Behind the robot's base is an opening for the encoder battery and its circuit board. Design the lid that closes it and carries both on its inside, so that they come out with it.

Datum: centre of the base's rear recess, which is 278 wide, 124 high and 3.8 mm deep at the foot but only 1.6 mm at the top, as the cast face round it leans by 1°; x across, y downward. The opening spans x = −120 to −45 and y = ±46. The base has M5 threads at x = −130 and −46, y = ±53. A connector plate fills the recess from x = −36 onwards.

The board is 56 × 40 mm with M3 holes on 46 × 30 mm, and needs 6 mm of air under it. The cell is 19 mm across and 50.5 long, in a P-clip with a 2 mm tab and one M4×6 screw, 17.5 mm from the cell's axis. Spatter and boots reach the outside. 2,000 a year.

A flat plate does the whole job: 4 mm DC01 sheet, cut by laser, bevelled round the outside, tapped once and painted. At 4 mm it lies almost flush with the rim of the recess at the foot, but stands 2.4 mm proud at the top, where a boot would catch on a square edge. So the outside is bevelled all round by 2.5 mm × 45°. That leaves 1.5 mm of upright edge, just below the 1.6 mm rim at the top, where a 2 mm bevel would leave a step of 0.4 mm; the 8.5 mm screw heads still sit on the flat. The lid is 101 × 122 mm with 10 mm corners, which leaves 1 mm to the rim and to the connector plate.

The thickness also suits the clip. An M4×6 screw under a 2 mm tab has 4 mm left, which fills the thread and ends flush outside. The board stands on four clinched standoffs in 4.2 mm holes, so no screw heads show there.

Board and cell lie one above the other, the board centred at y = −20 and the cell at about y = 27. Both pass the opening when the lid is lifted off. Four 5.5 mm holes take the M5 screws.

CAD program (build123d, mm):

```python
"""Battery lid."""

import math
from typing import NamedTuple
from build123d import *

LEAD_IN = 0.5
PITCH = {3: 0.5, 4: 0.7, 5: 0.8, 6: 1.0, 8: 1.25, 10: 1.5, 16: 2.0}
CLEARANCE = {3: 3.4, 4: 4.5, 5: 5.5, 6: 6.6, 8: 9, 10: 11, 16: 18}
COUNTERBORE = {3: 6.5, 4: 8, 5: 10, 6: 11, 8: 15, 10: 18, 16: 30}


def up(z):
    return Pos(0, 0, z)


def corners(*points):
    """The circles (u, v, r) in the corners of an anticlockwise polygon of (u, v, radius); r is negative in a hollow corner."""
    circles = []
    for before, (u, v, r), after in zip(points[-1:] + points[:-1], points, points[1:] + points[:1]):
        here = Vector(u, v)
        a, b = (Vector(before[:2]) - here).normalized(), (Vector(after[:2]) - here).normalized()
        centre = here + (a + b) * (r / abs(a.cross(b).Z))
        circles.append((centre.X, centre.Y, math.copysign(r, b.cross(a).Z)))
    return circles


def oblong(u0, u1, v0, v1, r=0.0):
    return corners((u0, v0, r), (u1, v0, r), (u1, v1, r), (u0, v1, r))


def contour(circles, inset=0.0):
    """The outline of arcs and tangents that runs anticlockwise round circles (u, v, r)."""
    rounds = [(Vector(u, v), r - inset) for u, v, r in circles]
    if len(rounds) == 1:
        return Wire.make_circle(rounds[0][1], Plane(rounds[0][0]))
    pairs = list(zip(rounds, rounds[1:] + rounds[:1]))
    ways = [math.atan2((b - a).Y, (b - a).X) + math.asin((ra - rb) / (b - a).length) for (a, ra), (b, rb) in pairs]
    edges = []
    for ((a, ra), (b, rb)), come, go in zip(pairs, ways[-1:] + ways[:-1], ways):
        sweep = (go - come) % math.tau if ra > 0 else -((come - go) % math.tau)
        first, middle, last = (Vector(math.sin(t), -math.cos(t)) for t in (come, come + sweep / 2, go))
        if abs(ra) > 1e-6:
            edges.append(Edge.make_three_point_arc(a + first * ra, a + middle * ra, a + last * ra))
        edges.append(Edge.make_line(a + last * ra, b + last * rb))
    return Wire(edges)


def level(axis, at):
    """The sketch plane across an axis: (y, z) across x, (x, z) across y, (x, y) across z."""
    return {"x": Plane.YZ.offset(at), "y": Plane.XZ.offset(-at), "z": Plane.XY.offset(at)}[axis]


def pad(axis, circles, start, end, edge=(0, 0), draft=0.0, inset=0.0):
    """An outline drawn along an axis, narrowing by draft toward its end; edge: the radii at its start and end."""
    first = level(axis, start) * contour(circles, inset)
    if draft:
        solid = Solid.make_loft([first, level(axis, end) * contour(circles, inset + draft * abs(end - start))], ruled=True)
    else:
        solid = Solid.extrude(Face(first), level(axis, end).origin - level(axis, start).origin)
    for at, radius in zip((start, end), edge):
        if radius:
            rim = [e for e in solid.edges() if all(abs(tuple(e @ t)["xyz".index(axis)] - at) < 1e-4 for t in (0, 0.5, 1))]
            solid = solid.fillet(radius, rim)
    return solid


class Turned(NamedTuple):
    """A piece of revolution from z = start: its steps outside and inside, each (diameter, z at which it ends)."""
    start: float
    outside: list
    inside: list = []
    chamfer: float = LEAD_IN
    taper: tuple = ()  # in place of the outside's first chamfer: how much smaller it starts across, and its length

    @property
    def end(self):
        return self.outside[-1][1]

    def side(self, inner):
        """The points (r, z) along the outside or the bore, with each proud corner chamfered."""
        steps, sign = (self.inside, -1) if inner else (self.outside, 1)
        if not steps:
            return [(0, self.start), (0, self.end)]
        other = self.outside if inner else self.inside or [(0, 0)]
        radii = [other[0][0] / 2, *(d / 2 for d, _ in steps), other[-1][0] / 2]
        stations, points = [self.start, *(z for _, z in steps)], []
        for before, r, after, z0, z1 in zip(radii, radii[1:], radii[2:], stations, stations[1:]):
            c0, c1 = (min(self.chamfer, (z1 - z0) / 4, max(sign * (r - beside), 0) / 3) * (r >= 4 or not inner) for beside in (before, after))
            points += [(r - sign * c0, z0), (r, z0 + c0)] if c0 else [(r, z0)]
            points += [(r, z1 - c1), (r - sign * c1, z1)] if c1 else [(r, z1)]
        if self.taper and not inner:
            points[:2] = [(radii[1] - self.taper[0] / 2, self.start), (radii[1], self.start + self.taper[1])]
        return points

    def section(self):
        return Face(Wire.make_polygon([(r, 0, z) for r, z in self.side(False) + self.side(True)[::-1]]))


def tube(bore, outside, start, end, chamfer=0.0):
    return Turned(start, [(outside, end)], [(bore, end)] if bore else [], chamfer)


class Cut(NamedTuple):
    """A machined feature, sunk from the plane of place along its -z, at each of spots."""
    kind: str  # drill, tap, ream, sink (flat-bottomed), pocket (round), seat (a round fit), groove (a ring), slot, face
    place: Location
    d: float
    depth: float
    spots: list = [(0, 0)]
    above: float = 0.0  # metal that stands over that plane
    cored: float = 0.0  # the diameter that is open before
    length: float = 0.0  # of a slot (between centres) or a face, along x; the width of a groove
    through: bool = False

    @property
    def drilled(self):
        """How deep the drill goes before a tap or reamer."""
        return self.depth + (0 if self.through else 2.5 * PITCH[self.d] if self.kind == "tap" else 1 if self.kind == "ream" else 0)

    @property
    def drill(self):
        return self.d - (PITCH[self.d] if self.kind == "tap" else 0.2 if self.kind == "ream" else 0)

    def solids(self):
        r, top = self.d / 2, self.above
        if self.kind == "face":
            shape = pad("z", oblong(-self.length / 2, self.length / 2, -r, r), -self.depth, top)
        elif self.kind == "slot":
            shape = pad("z", [(-self.length / 2, 0, r), (self.length / 2, 0, r)], -self.depth, top)
        elif self.kind == "groove":
            shape = Solid.revolve(tube(self.d - self.length, self.d + self.length, -self.depth, top).section(), 360, Axis.Z)
        else:
            wall = [(r + 3 * LEAD_IN, top), (r + 3 * LEAD_IN, 0), (r + LEAD_IN, 0), (r, -LEAD_IN)][0 if top else 2:] if self.kind == "seat" else [(r, top)]
            wall.append((r, -self.depth))
            if self.drilled > self.depth:
                r = self.drill / 2
                wall += [(r, -self.depth), (r, -self.drilled)]
            point = r * math.tan(math.radians(20)) * (self.kind in ("drill", "tap", "ream") and not self.through)
            shape = Solid.revolve(Face(Wire.make_polygon([(x, 0, z) for x, z in [(0, top), *wall, (0, -self.drilled - point)]])), 360, Axis.Z)
        return [shape.moved(self.place * Pos(*spot)) for spot in self.spots]


class Screws(NamedTuple):
    """A pattern of screws; grip is the length from under the head to where the thread begins."""
    size: int
    length: int
    grip: float
    spots: list = [(0, 0)]
    standard: str = "ISO4762"

    @property
    def flipped(self):
        """The pattern as seen from its other side."""
        return self._replace(spots=[(u, -v) for u, v in self.spots])

    def holes(self, seat, depth=None, sunk=0.0, above=0.0):
        """Clearance holes under the heads' seat, counterbored where that lies sunk in the piece."""
        hole = Cut("drill", seat, CLEARANCE[self.size], depth or self.grip, self.spots, above, through=True)
        return [Cut("sink", seat * up(sunk), COUNTERBORE[self.size], sunk, self.spots), hole] if sunk else [hole]

    def taps(self, mouth, through=0.0, above=0.0):
        return [Cut("tap", mouth, self.size, through or self.length - self.grip + 2 * PITCH[self.size], self.spots, above, through=bool(through))]


BACK_PANEL = (276, 122)
MULLION_AT = -36.5
CONNECTOR_THICK = 4
CONNECTOR_PLATE_SCREWS, BATTERY_LID_SCREWS = (Screws(5, 12, CONNECTOR_THICK, [(u, v) for u in row for v in (-53, 53)]) for row in ((-27, 59, 130), (-130, -46)))
BOARD = (56, 40, 1.6)
BOARD_AT = (-80, -20)
BOARD_SCREWS = Screws(3, 6, BOARD[2], [(u, v) for u in (-23, 23) for v in (-15, 15)], "ISO7380")
BATTERY_CLIP_AT = Pos(-88, 10, 0) * Rot(180, 0, 180)
LID_BEVEL = 2.5  # the upright edge that it leaves lies below the recess's rim, even at the top


def plate(outline, thickness, holes=(), windows=()):
    """A flat piece; holes are (diameter, spots), windows are outlines."""
    with BuildPart() as piece:
        with BuildSketch():
            add(Face(contour(outline)))
            for window in windows:
                add(Face(contour(window)), mode=Mode.SUBTRACT)
            for diameter, spots in holes:
                with Locations(*spots):
                    Circle(diameter / 2, mode=Mode.SUBTRACT)
        extrude(amount=thickness)
    return piece.part


def shifted(spots, by):
    return [(u + by[0], v + by[1]) for u, v in spots]


def passing(screws):
    return CLEARANCE[screws.size], screws.spots


BATTERY_LID_TAPS = [(4, [tuple(BATTERY_CLIP_AT.position)[:2]])]

holes = [passing(BATTERY_LID_SCREWS), (4.2, shifted(BOARD_SCREWS.spots, BOARD_AT)), *BATTERY_LID_TAPS]
width, height = BACK_PANEL

with BuildPart() as lid:
    add(plate(oblong(-width / 2, MULLION_AT - 0.5, -height / 2, height / 2, 10), CONNECTOR_THICK, holes))
    chamfer(lid.faces().sort_by(Axis.Z)[-1].outer_wire().edges(), LID_BEVEL)  # round the outside, so that no boot catches

result = lid.part
```
